Inside a sealed underwater drive, one shaft carries everything that turns at motor speed, up to 2,400 rpm. Distances run back from the outer face of the reducer's wave generator. The generator has an 11 mm keyed bore and fills 0 to 15.2. A spacer ring 15 × 19 × 3 follows, then a 6002 bearing from 18.2 to 27.2, which must locate the shaft both ways. The motor's magnet ring, bore 51, lies from 33 to 50 and is glued on. A 6000 bearing sits from 57 to 65, and a brake hub with an 8 mm keyed bore from 72 to 82. An encoder magnet is glued to the end, at 100.5. Peak torque is 2.2 N m at the generator, and the brake holds 1 N m. It runs dry; four are needed for the year's single machine.

All these parts must run on one axis, so I turn the shaft from a single 316 bar and grind both bearing seats last. Stainless of this grade is barely magnetic and leaves the encoder magnet's field alone.

The largest step is a 55 mm flange, against which the magnet ring seats. The ring's seat is 50.95 mm, which leaves room for glue. In front, a 19 mm shoulder backs the 6002's inner ring. An M3 screw in the shaft's end clamps generator, spacer and bearing against that shoulder. For this the shaft stops 0.5 mm short of the generator's face. The bearing seats are 0.008 mm oversize, a light press.

Behind the rotor, 14 mm forms the shoulder for the 6000, and the brake's end is 7.96 mm. The keyways are 4 mm wide for the generator and 2 mm for the brake. At 2.2 N m the larger key pushes with 400 N, about 45 MPa on its flank.

The model, in build123d:

```python
"""Rotor shaft, along z. The wave generator's outer face, from which the brief measures, is at z = -24; the brief's distances run from there towards -z."""

import math
from collections import namedtuple
from build123d import *

UP = (Align.CENTER, Align.CENTER, Align.MIN)
X = Vector(1, 0, 0)
Z = Vector(0, 0, 1)
COARSE = {3: 0.5, 4: 0.7, 5: 0.8, 6: 1, 8: 1.25, 10: 1.5, 12: 1.75, 16: 2}
LEAD_IN = 0.5
SLIP = 0.04  # comes off a shaft that is pushed into its bore by hand
PRESS = 0.016  # half of it goes onto the diameter of each ground bearing seat
Holes = namedtuple("Holes", "points along d depth pitch blind reamed sunk", defaults=[0])


def tapped(points, along, d, depth, blind=False, pitch=None):
    return Holes(points, along, d, depth, pitch or COARSE[d], blind, False)


END_PLAY = 0.5
KEYS = {8: (2, 2, 1.2, 1), 11: (4, 4, 2.5, 1.8), 28: (8, 7, 4, 3.3), 30: (8, 7, 4, 3.3)}  # DIN 6885 by shaft: width, height, depth in shaft and in hub
STRAIN_WAVE_CUP_W = 10  # circular spline width
STRAIN_WAVE_CUP_P = 5.2  # how far the input hub stands above the circular spline
STRAIN_WAVE_CUP_SHAFT = 11  # motor shaft bore, H7
WAVE_BORE = STRAIN_WAVE_CUP_SHAFT
WAVE_L = STRAIN_WAVE_CUP_W + STRAIN_WAVE_CUP_P
SPLINE_Z = -24
BEARINGS = {"6002": (15, 32, 9, 20.4), "6000": (10, 26, 8, 15.1)}  # bore, outside, width, inner ring
STACK = 13
ROTOR_BORE = 51
STACK_Z = -72
HOUSING_END = -83
LID_T = 10
WAVE_Z = SPLINE_Z - WAVE_L
WAVE_SPACER = (19, 15.1, 3)
FRONT_BEARING, REAR_BEARING = WAVE_Z - WAVE_SPACER[2] - BEARINGS["6002"][2], -89
FRONT_SEAT, REAR_SEAT = (BEARINGS[size][0] + PRESS / 2 for size in ("6002", "6000"))
GLUE = 0.05
BRAKE_Z = HOUSING_END - LID_T
BRAKE_FLANGE = 3
BRAKE_BORE = 8
MAGNET_Z = -124.5
ROTOR_FLANGE, ROTOR_END = STACK_Z + STACK + 4, SPLINE_Z - 0.5
ROTOR_SHAFT = [(0, MAGNET_Z), (BRAKE_BORE - SLIP, MAGNET_Z, 0.3), (BRAKE_BORE - SLIP, BRAKE_Z - BRAKE_FLANGE), (REAR_SEAT, BRAKE_Z - BRAKE_FLANGE, 0.3),
               (REAR_SEAT, REAR_BEARING + BEARINGS["6000"][2]), (14, REAR_BEARING + BEARINGS["6000"][2]), (14, STACK_Z - 2, -1), (ROTOR_BORE - GLUE, STACK_Z - 2, LEAD_IN),
               (ROTOR_BORE - GLUE, STACK_Z + STACK + 2), (ROTOR_BORE + 4, STACK_Z + STACK + 2), (ROTOR_BORE + 4, ROTOR_FLANGE, LEAD_IN), (WAVE_SPACER[0], ROTOR_FLANGE), (WAVE_SPACER[0], FRONT_BEARING),
               (FRONT_SEAT, FRONT_BEARING), (FRONT_SEAT, WAVE_Z - END_PLAY, LEAD_IN), (WAVE_BORE - SLIP, WAVE_Z - END_PLAY), (WAVE_BORE - SLIP, ROTOR_END, LEAD_IN), (0, ROTOR_END)]
ROTOR_KEYS = [(WAVE_BORE, WAVE_Z + 7, 10), (BRAKE_BORE, BRAKE_Z - BRAKE_FLANGE - 5.5, 8)]
ROTOR_HOLES = [tapped([(0, 0, ROTOR_END)], -Z, 3, 8, True)]


def drill(tables):
    """Cuts holes into the part that is being built. A blind thread is drilled three pitches deeper."""
    for h in tables:
        with Locations(*[Plane(p, z_dir=h.along) for p in h.points]):
            Cylinder(h.d / 2, h.depth, align=UP, mode=Mode.SUBTRACT)
            if h.sunk:
                Cone(h.sunk / 2, 0, h.sunk / 2, align=UP, mode=Mode.SUBTRACT)
            if h.blind:
                core, deep = (h.d - h.pitch) / 2, h.depth + 3 * h.pitch
                Cylinder(core, deep, align=UP, mode=Mode.SUBTRACT)
                with Locations((0, 0, deep)):
                    Cone(core, 0, core / math.tan(math.radians(59)), align=UP, mode=Mode.SUBTRACT)


def half_section(outline):
    """The sketch of a turned piece, from corners (diameter, z), each with a chamfer (+) or a radius (-) as a third figure."""
    with BuildSketch(Plane.XZ) as section:
        Polygon(*[(p[0] / 2, p[1]) for p in outline], align=None)
        for d, z, size in [p for p in outline if len(p) == 3]:
            corner = section.vertices().sort_by_distance((d / 2, z, 0))[0]
            if size > 0:
                chamfer(corner, size)
            else:
                fillet(corner, -size)
    return section.sketch


def key_seat(shaft, middle, length, side=X):
    """A round-ended keyway on that side of a shaft along z."""
    wide, _, deep, _ = KEYS[shaft]
    with BuildSketch(Plane(side * (shaft / 2 - deep) + Z * middle, x_dir=Z, z_dir=side)) as seat:
        SlotOverall(length, wide)
    extrude(seat.sketch, deep + 1, mode=Mode.SUBTRACT)


with BuildPart() as shaft:
    revolve(half_section(ROTOR_SHAFT), Axis.Z)
    for seat in ROTOR_KEYS:
        key_seat(*seat)
    drill(ROTOR_HOLES)

result = shaft.part
```
